Pool walls and steps knock against the rear and flanks of a 1.4 kg cleaner at about 0.1 m/s, and this guard takes those knocks. From the floor (z = 0, y forward, x = 0 in the middle), it clears a dome 82 mm wide that tops out at z = 56, y = −32, and a barrel up to 96 mm wide that leans forward at 45 degrees through y = 0, z = 39. Lugs on the apron offer faces at x = ±51.6, leaning in by 1 degree as they rise, where 3.5 by 16 mm screws at y = 4 and 14.5, z = 29 pass through the guard and the 3 mm lugs into the body. High on each flank of the barrel, at y = 96, z = 135, a notch 7.3 mm long and about 0.9 mm deep, with its floor at x = ±39.3, takes a tip of the guard. It may be 230 mm wide, sees chlorine and full sun, and is needed 60,000 times a year.

The guard is a single curved shell, 3 mm thick, in ASA, which is tough and stands the sun. Two wings sweep from the rear up along the barrel's flanks and reach about 200 mm across at their widest, so they meet a wall before the barrel does. A band about 14 mm wide joins them over the dome. The long outer edges are rounded to 1.5 mm, so they slide off steps.

Inside, a lug on each side lies against the apron's lug and is 3 mm thick at the screws. With the apron's 3 mm, a 16 mm screw still has 10 mm left to grip in the body, so the same four screws hold all three pieces. The wings' tips reach in to about x = ±39.5 and snap some 0.7 mm deep into the barrel's notches, which hold the far ends.

The shell has no undercut across the barrel's axis, so a two-plate injection mould forms it; only the 3.9 mm screw holes need side slides.

CAD program (CadQuery, mm):

```python
"""Bumper, drawn in the frame of the barrel, here called the tube.

The origin lies on the barrel's axis at the brief's y = 0, z = 39. From there z (the station) runs
up the axis, y points up and to the rear at 45 degrees, and x is reversed. TUBE * result puts the
part in its place over the floor.
"""

import math
import cadquery as cq

LEAN = 45
INLET_Z = 39
TUBE_AXIS = cq.Vector(0, math.cos(math.radians(LEAN)), math.sin(math.radians(LEAN)))
TUBE = cq.Plane(origin=(0, 0, INLET_Z), xDir=(-1, 0, 0), normal=TUBE_AXIS).location
FLOOR = TUBE.inverse
LUG_X = 48.6
LUG_T = 3
LUG_DRAFT = 0.018
SIDE_SCREWS = [(4, 29), (14.5, 29)]  # y, z
BUMPER_T, BUMPER_ROUND = 3, 1.5
BUMPER_X = (0, 22, 40, 55, 70, 85, 102, 120)
BUMPER = [
    (-55, 87, 84.5, 75.5, 62, 50, 46, 43, 40), (-38, 70, 67.5, 58.5, 46, 34.5, 31, 28, 25), (-20, 52.5, 50, 41.5, 30.5, 21, 17, 14, 11),
    (0, 33.5, 30.5, 22.5, 15.5, 9, 3.5, -2, -7), (20, 17, 14, 7, 0.5, -5.5, -11, -17, -23), (40, 4, 1, -6, -12.5, -19, -25.5, -32, -39),
    (60, -3, -6, -13, -19.5, -26, -33, -40, -47), (80, -4, -7, -14, -20.5, -27, -34, -41, -48), (100, 0, -3, -10, -16.5, -23, -30, -37, -44),
    (120, 7, 4, -3, -9.5, -16, -23, -30, -37), (140, 13, 10, 3, -3.5, -10, -17, -24, -31), (160, 17, 14, 7, 0.5, -6, -13, -20, -27),
]
BUMPER_EDGE = [
    [(0, -21), (30, -21.5), (53, -26), (69, -31)],
    [(95, -18), (99, -3), (98.5, 13), (92, 27), (78, 47), (66, 70), (57.5, 93), (51, 116), (46.5, 133), (43.5, 139)],
    [(39.6, 138.5)], [(39.6, 132.5)],
    [(42, 132), (43.2, 112), (46, 88), (47.4, 64), (48.3, 40), (48.4, 20), (45.7, 4), (40.3, -5), (33, -10.8)],
]


def outline(runs, grow=0.0):
    """A closed wire: a curve through each run of points, straight between runs; grown outward."""
    ring = [cq.Vector(*p) for run in runs for p in run]
    hand = math.copysign(1, sum(a.cross(b).z for a, b in zip(ring, ring[1:] + ring[:1])))
    moved = {}
    for a, b, c in zip(ring[-1:] + ring, ring, ring[1:] + ring[:1]):
        m, n = ((q - p).normalized().cross(cq.Vector(0, 0, hand)) for p, q in ((a, b), (b, c)))
        moved[b.x, b.y] = b + (m + n) * (grow / max(1 + m.dot(n), 0.3))
    edges = []
    for run, after in zip(runs, runs[1:] + runs[:1]):
        points = [moved[p] for p in run]
        if len(run) > 1:
            edges.append(cq.Edge.makeSpline(points))
        edges.append(cq.Edge.makeLine(points[-1], moved[after[0]]))
    return cq.Wire.assembleEdges(edges)


def both(runs):
    """The right half of an outline with its mirror image; the first curve runs on through the middle."""
    left = [[(-x, y) for x, y in run[::-1]] for run in runs[::-1]]
    return [left[-1][:-1] + runs[0], *runs[1:], *left[:-1]]


def prism(runs, *levels):
    """An outline on XZ, drawn through levels (height, growth): a wall with draft."""
    wires = [outline(runs, grow).moved(cq.Plane.named("XZ", (0, -h, 0)).location) for h, grow in levels]
    return cq.Solid.makeLoft(wires, True)


def on_tube(y, z):
    """A place (y, z) of the product as (y, station) of the tube."""
    return (FLOOR * cq.Location((0, y, z))).toTuple()[0][1:]


def lug_face(n, z):
    """Where the faces of body, apron lug and bumper lug meet (n = 0, 1) and the screw bears (2)."""
    return LUG_X + n * LUG_T + LUG_DRAFT * (z - SIDE_SCREWS[0][1]) * (1, -1, 0)[n]


def side_holes(x0, x1):
    pins = (
        cq.Workplane("YZ", origin=(x0, 0, 0))
        .pushPoints([on_tube(*p) for p in SIDE_SCREWS])
        .circle(3.9 / 2)
        .extrude(x1 - x0)
    )
    return pins.mirror("YZ", union=True)


def under_bumper(depth):
    """All that lies deeper than depth under the bumper's face."""
    xs = [-x for x in BUMPER_X[:0:-1]] + list(BUMPER_X)
    grid = [[cq.Vector(x, t, s) for x, t in zip(xs, (*row[:0:-1], *row))] for s, *row in BUMPER]

    def pick(i, j):
        return grid[min(max(i, 0), len(grid) - 1)][min(max(j, 0), len(xs) - 1)]

    curves = []
    for i, row in enumerate(grid):
        steep = [
            abs((pick(i + 1, j) - pick(i - 1, j)).cross(pick(i, j + 1) - pick(i, j - 1)).normalized().y)
            for j in range(len(xs))
        ]
        top = [p - cq.Vector(0, depth / k, 0) for p, k in zip(row, steep)]
        feet = [cq.Vector(p.x, -90, p.z) for p in (top[-1], top[0])]
        curves.append(
            cq.Wire.assembleEdges(
                [
                    cq.Edge.makeSpline(top, parameters=xs),
                    cq.Edge.makeLine(top[-1], feet[0]),
                    cq.Edge.makeLine(*feet),
                    cq.Edge.makeLine(feet[1], top[0]),
                ]
            )
        )
    return cq.Workplane(obj=cq.Solid.makeLoft(curves))


def bumper_top():
    """The bumper as its outer mould half forms it."""
    hood = under_bumper(0).intersect(cq.Workplane(obj=prism(both(BUMPER_EDGE), (-75, -0.7), (45, 0.6))))
    face = hood.faces().sort(lambda f: f.normalAt().y)[-1]
    return face.edges().filter(lambda e: e.Length() > 120).fillet(BUMPER_ROUND)


def bumper_lugs():
    """The lugs that the side screws pass through."""
    (ya, sa), (yb, sb) = (on_tube(*p) for p in SIDE_SCREWS)
    side = [(ya + 40, sa - 5.2), (ya - 2, sa - 4.7), (yb - 4.5, sb - 2), (yb - 4.5, sb + 2), (yb - 2, sb + 4.7), (ya + 40, sb + 5.4)]
    section = [(lug_face(1, 15), 15), (lug_face(2, 15) - 0.25, 15), (lug_face(2, 15) + 0.9, 80), (lug_face(1, 80), 80)]
    wall = cq.Workplane("XZ", origin=(0, 40, 0)).polyline(section).close().extrude(100)
    lug = (
        cq.Workplane("YZ")
        .polyline(side)
        .close()
        .extrude(120, both=True)
        .intersect(cq.Workplane(obj=wall.val().moved(FLOOR)))
    )
    return lug.mirror("YZ", union=True)


bumper = (
    bumper_top()
    .cut(under_bumper(BUMPER_T).cut(bumper_lugs()))
    .cut(side_holes(LUG_X + 1, 60))
)

result = bumper
```
